- Ties together the fronts of two servos that form a robot's upper arm; a metal plate does the same behind. It is in plain view.
- Datum: midway between the servo axes, on the servos' front faces; x along the arm.
- Axes at x ±29, y 0. The servos lie tail to tail, each leaning 12°, so their tails meet in a shallow V with its apex toward +y.
- M2 threads, 6 mm deep, at (±6.4, 11.5) and (±3.7, −1.3).
- A raised deck on each servo, 1.5 mm high, ends 20.5 mm from its axis.
- Between the tails is a wedge-shaped gap, 7.5 mm wide at y 13.5.
- Load: 0.9 N m when a servo stalls, shared with the plate behind.
- Dry rooms; 1,000 a year.

With metal behind, the front piece can be chosen for looks and light weight. I mould it in dark ABS, parted at the face that lies on the servos, with 1° of draft.

The outline follows the V, overlaps the servo sides by 0.5 mm and butts on both deck steps. The apex bulges 2 mm and the front edges are rounded, since this is the face people see. It is 3.3 mm thick. Wells leave 1.5 mm under the screw heads, so 1.6 mm high heads sit 0.2 mm below the surface and an M2×6 screw gets 4.5 mm of thread.

A rib, 6.8 mm wide and 5 mm deep, drops into the wedge between the tails. The deck steps already stop the tails from closing after 0.05 mm a side. If loose screws let the cap lift clear of the 1.5 mm decks, their shanks in the 2.3 mm holes still stop the tails after about 0.15 mm. The rib, with about 0.5 mm a side, is only a last stop, for when a screw has fallen out as well.

At half the stall torque, two screws 13 mm apart carry 35 N each. On 1.5 mm of ABS that is 12 MPa of bearing, which is acceptable.

The model, in FreeCAD:

```python
"""Arm cap. Joins both servos of an upper arm from the front; a rib between their tails is a last stop."""

from math import copysign, cos, radians, sin, tan
import FreeCAD as App
import Part
from FreeCAD import Vector

BOTH = (-1, 1)
SHEET = 1.5
M2_CLEAR = 2.3
DRAFT = 1.0
FLANK = 9.5
DECK_TO = 20.5
TAIL_HOLE_X = 24.5
TAIL_HOLE_Y = 6.5
LINK = 58.0
LINK_VEE = 12.0
PLATE_FROM = DECK_TO + 0.05  # the cap butts on the step of each servo's deck, which places and clocks it
CAP_H, CAP_BULGE, CAP_SINK_D = 3.3, 2.0, 4.4
CAP_RIB, CAP_RIB_Y = (6.8, 1.8, 5.0), 14.4


def outline(corners, z=0, inset=0):
    """A wire at z through counterclockwise corners (x, y, radius), moved inward by inset."""
    points = [Vector(x, y, z) for x, y, _ in corners]
    rounds = []
    for corner, point, before, after in zip(corners, points, points[-1:] + points[:-1], points[1:] + points[:1]):
        a, b = (before - point).normalize(), (after - point).normalize()
        half = a.getAngle(b) / 2
        middle = (a + b).normalize()
        side = copysign(1, b.cross(a).z)  # -1 at a concave corner
        radius = corner[2] - side * inset
        tip = point + middle * (side * inset / sin(half))
        crest = tip + middle * (radius / sin(half) - radius)
        rounds.append((tip + a * (radius / tan(half)), crest, tip + b * (radius / tan(half))))
    edges = []
    for (start, crest, end), (onward, _, _) in zip(rounds, rounds[1:] + rounds[:1]):
        edges.append(Part.Arc(start, crest, end).toShape())
        if (onward - end).Length > 1e-6:
            edges.append(Part.makeLine(end, onward))
    return Part.Wire(edges)


def drafted(corners, z_to):
    """A solid on the outline at z = 0 that narrows toward z_to."""
    inset = abs(z_to) * tan(radians(DRAFT))
    return Part.makeLoft([outline(corners), outline(corners, z_to, inset)], True, True)


def mirrored(*half):
    """The corners of a right half, followed by those of the left half."""
    return [*half, *((-c[0], *c[1:]) for c in half[::-1] if c[0])]


def holes(places, d, depth=SHEET):
    return [Part.makeCylinder(d / 2, depth, Vector(x, y, 0)) for x, y in places]


def pegs(places, d, z_from, z_to, draft=DRAFT):
    """Drafted cylinders that are d across at z_from and widen toward z_to."""
    height = z_to - z_from
    return [Part.makeCone(d / 2, d / 2 + height * tan(radians(draft)), height, Vector(x, y, z_from)) for x, y in places]


def on_link(end, x, y):
    """A link's point, from the coordinates of the servo at that end."""
    vee = radians(LINK_VEE)
    return end * (LINK / 2 - x * cos(vee) + y * sin(vee)), x * sin(vee) + y * cos(vee)


def apex(y):
    """Where the lines at y beside both servos' middles meet."""
    return 0, LINK / 2 * tan(radians(LINK_VEE)) + y / cos(radians(LINK_VEE))


OUTER_HOLES = [on_link(end, TAIL_HOLE_X, TAIL_HOLE_Y) for end in BOTH]
INNER_HOLES = [on_link(end, TAIL_HOLE_X, -TAIL_HOLE_Y) for end in BOTH]

part = drafted(mirrored((*apex(-FLANK - 0.5), 6), (*on_link(1, PLATE_FROM, -FLANK - 0.5), 3.5),
                        (*on_link(1, PLATE_FROM, FLANK + 0.5), 3.5), (*apex(FLANK + CAP_BULGE), 16)), CAP_H)
part = part.makeFillet(0.6, [e for e in part.Edges if e.CenterOfMass.z > CAP_H - 0.01])

rib_x, rib_y = CAP_RIB[0] / 2, CAP_RIB[1] / 2
rib = drafted(mirrored((rib_x, CAP_RIB_Y - rib_y, 0.5), (rib_x, CAP_RIB_Y + rib_y, 0.5)), -CAP_RIB[2])
part = part.fuse(rib).removeSplitter()

part = part.cut(pegs(OUTER_HOLES + INNER_HOLES, CAP_SINK_D, SHEET, CAP_H))
part = part.cut(holes(OUTER_HOLES + INNER_HOLES, M2_CLEAR))

result = part.removeSplitter()
Part.show(result)
```
